- Datum: middle of the jack's front face; y along the cable's axis, z up, mm.
- Job: upper of two hand levers that close a screened network jack, push its wire cap home and grip the cable's braid.
- Hinge: 1.74 holes at y 14.23, z 7.05, in side faces at x ±6.35. Opens about 90°. Between the hinges the jack's body reaches y 17.9.
- Cap: back at y 23.2, flat up to z 4, then R5 to a top edge at z 7.1. Drive it the last 2.3 forward with 100 N; at most 80 N from the finger, at y 26.
- Lower lever: meets this one at z 0. Its lip fills x 6.55 to 6.9, y 18.6 to 26.2, 0.45 high. Its lugs fill x 4.6 to 5.9, undersides at z -5.5, reaching y 29.
- Cable: 6 to 8.5 over the braid, pressed up from below; 50 N pull, taken by a 2.5 wide tie.
- Room: 16 wide, to y 38.
- Conducts the screen. 500,000 a year.

Leverage comes first. The cams meet the cap at z 4, only 3.05 below the pivot, so a finger 11.7 behind it gains 3.8 at home. They are flat in front down to z 1.4, with a 0.8 round below that ends at z 0.6, 0.15 above the lower lever's lip. R5 cams would start the 2.3 on the cap's top edge; the gain would be about 1.23, and the squeeze 100 / 1.23 = 81 N, or 100 pinched straight, which is 20 over the limit. With flat fronts the 2.3 starts with the lever 29° open, where the cap moves 6.69 per radian and the finger stands 9.14 behind the pivot, so a straight pinch takes 100 × 6.69 / 9.14 = 73 N before friction. The lower lever's designer is asked for the same cams, mirrored, so that both push alike.

Friction still breaks the limit. At 0.2 between cam and cap, the cams must press with 131 N instead of 116, and the arm about the pivot grows from 5.77 to 7.53. The pinch is then 131 × 7.53 / 9.14 = 108 N, 28 over. The cap's back bars a cam further forward, and a deeper foot would gain nothing, since the 2.3 starts on the flat, at z 1.4. Hollowing the flat above the foot would help, but the die's core could not then be drawn out downward. The lead engineer must choose: allow 108 N, or have the cap need no more than 74 N at the start of the 2.3.

Nickel-plated die-cast zinc gives the cams, pins, ribs and screen in one piece, with sides of 0.7 and a plate of 0.9. The ears stand free of the plate, so they can be pressed inward once the pins face their holes.

Two fingers, 0.75 thick, hang inside the rear tongues and hook 0.55 under the lower lever's lugs. They are stiff for cast springs, so repeated closing needs a test. A nail behind their tips frees them.

The fixed hood's roof is 4.6 above the cable's axis. Between the rear wall and the end arch is a 3.8 window for the tie, and a tab keeps the tie on the hood.

CAD program (CadQuery, mm):

```python
"""Upper wing."""

from math import cos, radians, tan
import cadquery as cq

DRAFT, CORE_DRAFT, PLAY, CORNER_R = 0.6, 1, 0.1, 0.3
SLOPE, CORE_SLOPE = tan(radians(DRAFT)), tan(radians(CORE_DRAFT))
HALF_W = 7.25
SEAM_Y = 15.6
TOP = 9.2
PIVOT_Y, PIVOT_Z, EAR_ANGLE, EAR_ROOT = 14.3, 7.05, 41, 18.3
PIN_D = 1.6
PIN_X = 5.75
WALL, PLATE, SCARF, BACK_R = 0.7, 0.9, 1.6, 1
EAR_R, WING_IN, WING_ROOF = TOP - PIVOT_Z, HALF_W - WALL, TOP - PLATE
UPPER_END = 29.9
LOWER_END = 27.9
GRIP_LENGTH, GRIP_DEPTH, GRIP_X, GRIP_FLARE = 10.2, 0.2, 5, 1.1
RIBS, RIB_PITCH, RIB_W, RIB_X, RIB_GROWTH = 5, 1.4, 0.65, 3.85, 0.2
LAP_W, LAP_H, LAP_Y = 0.35, 0.45, (18.6, 26.2)
CAM_X, CAM_Z, CAM_R, CAM_END, PINCH = 3.6, 0.6, 0.8, LOWER_END - PLATE / 2, 0.04
TONGUE_Y, TONGUE_Z = 28.4, -6.6
FINGER_X = (3.9, 5.7)
FINGER_T = 0.75
FINGER_KNEE = -3
FINGER_END = -7
HOOK_Y = 28.45
HOOK_Z = -5.6
HOOK_NOSE = 0.2
THROAT = UPPER_END - FINGER_T
CABLE_R, TAIL_END, LIP = 4.6, 34.5, 0.8
HOOD_X, HOOD_FLAT, HOOD_Z, BAR, ARCH_Z, ARCH_R = 3.2, 2.3, 5.4, 1.5, 5.7, 4.5
TAB_X, TAB_END, TAB_Z = 1.35, 33.4, 7.5
CAP_BACK = 23.2
CAP_FLAT = 4


def across(y):
    """The plane at y, with x and z as its axes; it looks toward the front."""
    return cq.Workplane("XZ", origin=(0, y, 0))


def side(x):
    return cq.Workplane("YZ", origin=(x, 0, 0))


def level(z):
    return cq.Workplane("XY", origin=(0, 0, z))


def outline(points):
    """A polygon; a third number rounds that corner."""
    sketch = cq.Sketch().face(cq.Wire.makePolygon([cq.Vector(*p[:2]) for p in points], close=True))
    for u, v, radius in [p for p in points if len(p) == 3]:
        sketch = sketch.vertices(cq.selectors.NearestToPointSelector((u, v, 0))).fillet(radius).reset()
    return sketch


def prism(plane, points, depth, angle=0):
    """An outline extruded from a plane, narrowing by a draft angle."""
    return plane.placeSketch(outline(points)).extrude(depth, taper=angle)


def block(x0, x1, y0, y1, z, height, angle=0):
    """A rectangle extruded up or down from z, narrowing by a draft angle."""
    center = ((x0 + x1) / 2, (y0 + y1) / 2, z)
    return cq.Workplane("XY", origin=center).rect(x1 - x0, y1 - y0).extrude(height, taper=angle)


def ear_slant(y, radius):
    """The point at y on the slanted edge that touches a circle about the pivot."""
    return y, PIVOT_Z - radius / cos(radians(EAR_ANGLE)) - (y - PIVOT_Y) * tan(radians(EAR_ANGLE))


def wing_channel(start, end, rim):
    """The right half of the channel: plate, side, rear wall, ear with pin, cam and grip."""
    nose = (PIVOT_Y - EAR_R / tan(radians(EAR_ANGLE / 2)), TOP, EAR_R)
    ear_x = WING_IN - PIVOT_Z * CORE_SLOPE
    profile = [nose, ear_slant(SEAM_Y, EAR_R), (SEAM_Y + 3 * SLOPE, 0), *rim, (end + 1, TOP)]
    wing = (
        block(-HALF_W, HALF_W, 0, end, 0, TOP, DRAFT)
        .faces(">Z").edges(">Y").fillet(BACK_R)
        .edges(cq.selectors.BoxSelector((WING_IN, 1, 1), (HALF_W + 1, end + 1, TOP + 1))).fillet(0.35)
        .intersect(prism(side(0), profile, 2 * HALF_W))
    )
    hollow = (
        block(-WING_IN, WING_IN, 0, end - PLATE, 0, WING_ROOF, CORE_DRAFT)
        .faces(">Z").edges().fillet(CORNER_R)
    )
    wing = wing.cut(hollow)
    # The plate stops short of the ears, which stand free of it
    wing = wing.cut(block(-1, ear_x + 3 * SLOPE, 0, start, PIVOT_Z + 3, -3, DRAFT))
    # Pivot pin; the ear is pressed shut once it stands over its hole
    pin = cq.Workplane("YZ", origin=(PIN_X, PIVOT_Y, PIVOT_Z)).circle(PIN_D / 2).extrude(WING_IN - PIN_X)
    wing = wing.union(pin)
    # Cam that drives the wire cap home and stays pressed on it, which loads the pins for the shield's path
    # Its front is flat almost to its foot, which eases the start of the squeeze
    top, foot = [(CAP_BACK - PINCH + (CAP_FLAT - z) * CORE_SLOPE, z) for z in (TOP, 0)]
    cam = (
        block(CAM_X, HALF_W - 0.4, PIVOT_Y, CAM_END, WING_ROOF, CAM_Z - WING_ROOF, CORE_DRAFT)
        .intersect(prism(side(0), [top, foot, (TAIL_END, foot[1]), (TAIL_END, TOP)], HALF_W))
        .faces("<Z").edges("<Y").fillet(CAM_R)
    )
    wing = wing.union(cam)
    # Sunk grip with its ribs
    first, last_x = end - GRIP_LENGTH + RIB_PITCH / 2, RIB_X + RIBS * RIB_GROWTH
    floor = TOP - GRIP_DEPTH
    grip = prism(
        level(floor),
        [(0, end - GRIP_LENGTH), (GRIP_X, end - GRIP_LENGTH, 0.6), (GRIP_X + GRIP_FLARE, end), (0, end)],
        1,
    )
    for k in range(RIBS):
        y = first + k * RIB_PITCH
        grip = grip.cut(block(0, RIB_X + k * RIB_GROWTH, y, y + RIB_W, floor, 1))
    last_y = first + RIBS * RIB_PITCH
    grip = grip.cut(prism(level(floor), [(0, last_y), (last_x, last_y), (last_x + RIB_GROWTH, end), (0, end)], 1))
    return wing.cut(grip)


def cable_room():
    """The cable's way into the upper wing, open below."""
    radius, z = CABLE_R + 2 * PLAY, -2 * PLAY
    return (
        across(TAIL_END)
        .moveTo(-radius, z - TOP)
        .lineTo(-radius, z)
        .threePointArc((0, z + radius), (radius, z))
        .lineTo(radius, z - TOP)
        .close()
        .extrude(TAIL_END - CAP_BACK + 1)
    )


lean = -TONGUE_Z * SLOPE
wing = wing_channel(EAR_ROOT, UPPER_END, [(UPPER_END + 1, 0)])

# Recess for the lower wing's lip, open toward the front
wing = wing.cut(
    block(WING_IN - 0.3, WING_IN + LAP_W + PLAY / 2, PIVOT_Y, LAP_Y[1] + 0.5, 0, LAP_H + PLAY / 2, CORE_DRAFT)
)

# Catch tongue
back = [(UPPER_END - lean, TONGUE_Z, 0.6), (UPPER_END, 0)]
tongue = prism(
    side(WING_IN),
    [(TONGUE_Y - SCARF, 0), (TONGUE_Y, PLAY - SCARF), (TONGUE_Y + lean, TONGUE_Z, 0.6), *back],
    WALL,
).intersect(prism(across(UPPER_END), [(0, 0), (0, TONGUE_Z), (HALF_W - lean, TONGUE_Z), (HALF_W, 0)], 5))
wing = wing.union(tongue)

# Finger that hangs from the plate in a gap of the rear wall; a nail behind its tip frees the hook
root = HOOK_Y - WING_ROOF * SLOPE
wing = wing.cut(block(HOOD_X + PLAY, WING_IN, HOOK_Y - 0.5, TAIL_END, 0, WING_ROOF, CORE_DRAFT))
wing = wing.cut(block(*FINGER_X, root + FINGER_T, TAIL_END, WING_ROOF, PLATE))
hook = [(THROAT, HOOK_Z), (HOOK_Y, HOOK_Z), (HOOK_Y, HOOK_Z - HOOK_NOSE), (THROAT, TONGUE_Z), (THROAT, FINGER_END)]
back = [(UPPER_END - lean, FINGER_END, CORNER_R), (UPPER_END, FINGER_KNEE), (HOOK_Y + FINGER_T, 0), (root + FINGER_T, WING_ROOF)]
front = [(root - CORNER_R, WING_ROOF), (root, WING_ROOF - CORNER_R), (HOOK_Y, 0), (THROAT, FINGER_KNEE)]
wing = wing.union(prism(side(FINGER_X[0]), front + hook + back, FINGER_X[1] - FINGER_X[0]))

# Hood, side bar and end arch, with a window for the cable tie between them
hood = [(0, 0), (HOOD_X + PLAY, 0), (HOOD_X, HOOD_Z - 1), (HOOD_FLAT, HOOD_Z), (0, HOOD_Z)]
wing = wing.union(prism(across(TAIL_END - 0.2), hood, TAIL_END - UPPER_END))
wing = wing.union(block(WING_IN, HALF_W, UPPER_END - PLATE, TAIL_END, 0, BAR, DRAFT))
shape = [
    (0, 0),
    (HALF_W + PLAY, 0),
    (HALF_W + PLAY, ARCH_Z, ARCH_R),
    (HOOD_FLAT + 0.2, ARCH_Z),
    (HOOD_FLAT, HOOD_Z),
    (0, HOOD_Z),
]
arch = block(-HALF_W, HALF_W, TAIL_END - LIP, TAIL_END, 0, ARCH_Z, DRAFT).intersect(
    prism(across(TAIL_END), shape, LIP)
)
wing = wing.union(arch).mirror("YZ", union=True)

# Tab that keeps the tie on the hood
tab_root = UPPER_END - PLATE / 2
tab = [(-TAB_X, tab_root), (TAB_X, tab_root), (TAB_X, TAB_END, 0.7), (-TAB_X, TAB_END, 0.7)]
wing = wing.union(prism(level(TAB_Z), tab, LIP, DRAFT))
wing = wing.cut(cable_room())

result = wing
```
